Please design the fixed legs at the front of a desktop press; the rear feet do the levelling.

Each leg joins the table to a bought rubber foot. The table's underside is 65.47 mm above the bench, and its plate is 9.53 mm thick with an M8 thread right through. Nothing may rise above the table's top. The foot is 15 mm high and 25 mm across, with an M6 stud 18 mm long.

For service, a control box is lowered past leg and foot with an opening of 30 mm around their axis, so the leg must not be wider than the foot.

The press weighs about 17 kg and may carry a 3 kg tool. Its working force stays inside the frame and doesn't reach the legs. 600 legs a year.

The height is simple subtraction: 65.47 less the 15 mm foot leaves 50.47 mm from shoulder to foot.

I make the leg from 15.875 mm hexagon bar in free-cutting steel, zinc plated. The bar's own flats take the spanner, and at 18.3 mm over the corners it stays well inside the 25 mm foot. A quarter of 20 kg is only 50 N, so strength decides nothing.

The upper end is turned to an M8 stud, 8.5 mm long. That ends 1.03 mm below the table's surface, and leaves 6.5 mm beyond the undercut to hold in the plate. A 9.5 mm stud would end only 0.03 mm below: a usual turning tolerance of 0.2 mm could leave it 0.17 mm proud, and a plate rolled thin adds to that. An undercut 2 mm wide at its root lets the shoulder seat flat on the plate.

The lower end is tapped M6, 20 mm deep, for the foot's 18 mm stud. The drilled core runs on to 24 mm so that the tap has room.

The model, in CadQuery:

```python
"""Front leg. Of fixed height, and slim enough for the control box to pass; the rear feet level the press. Its shoulder is z = 0"""

import math

import cadquery as cq

M6 = 6
M8 = 8
M12 = 12
M16 = 16
UNDERCUT_D, UNDERCUT_W = {M6: 4.4, M8: 6, M12: 10, M16: 13.7}, {M6: 2, M8: 2, M12: 3, M16: 3}  # thread undercuts after DIN 76
PLATE_T = 9.53
TABLE_TOP = 75
TABLE_Z = TABLE_TOP - PLATE_T
BUFFER_H = 15
LEG_FLATS, LEG_STUD_L, LEG_TAP_DEPTH, LEG_CORE_D, LEG_CORE_DEPTH = 15.875, 8.5, 20, 5, 24  # the stud ends 1 below the table's top
LEG_L = TABLE_Z - BUFFER_H


def section(*points):
    """Half section (radius, z) of a round piece."""
    return cq.Workplane("XZ").polyline(points).close()


def ring(inner, outer, z, height):
    """Half section of a plain ring or groove between two diameters."""
    return section((inner / 2, z), (outer / 2, z), (outer / 2, z + height), (inner / 2, z + height))


def undercut(thread, z):
    """Half section of the groove in which a thread ends, from z upward."""
    return ring(UNDERCUT_D[thread], thread, z, UNDERCUT_W[thread])


def tapped_end(thread, depth, core_d, core_depth):
    """Half section of a blind tapped hole, from z = 0 upward."""
    return section((0, 0), (thread / 2, 0), (thread / 2, depth), (core_d / 2, depth), (core_d / 2, core_depth), (0, core_depth + 0.3 * core_d))


blind = (
    tapped_end(M6, LEG_TAP_DEPTH, LEG_CORE_D, LEG_CORE_DEPTH)
    .revolve(360, (0, 0, 0), (0, 1, 0))
    .translate((0, 0, -LEG_L))
)

leg = (
    cq.Workplane("XY")
    .polygon(6, LEG_FLATS / math.cos(math.radians(30)))
    .extrude(-LEG_L)
    .union(cq.Workplane("XY").circle(M8 / 2).extrude(LEG_STUD_L))
    .faces(">Z").edges().chamfer(0.8)
    .cut(undercut(M8, 0).revolve(360, (0, 0, 0), (0, 1, 0)))
    .cut(blind)
    .faces("<Z").edges("%CIRCLE").chamfer(0.3)
)

result = leg
```
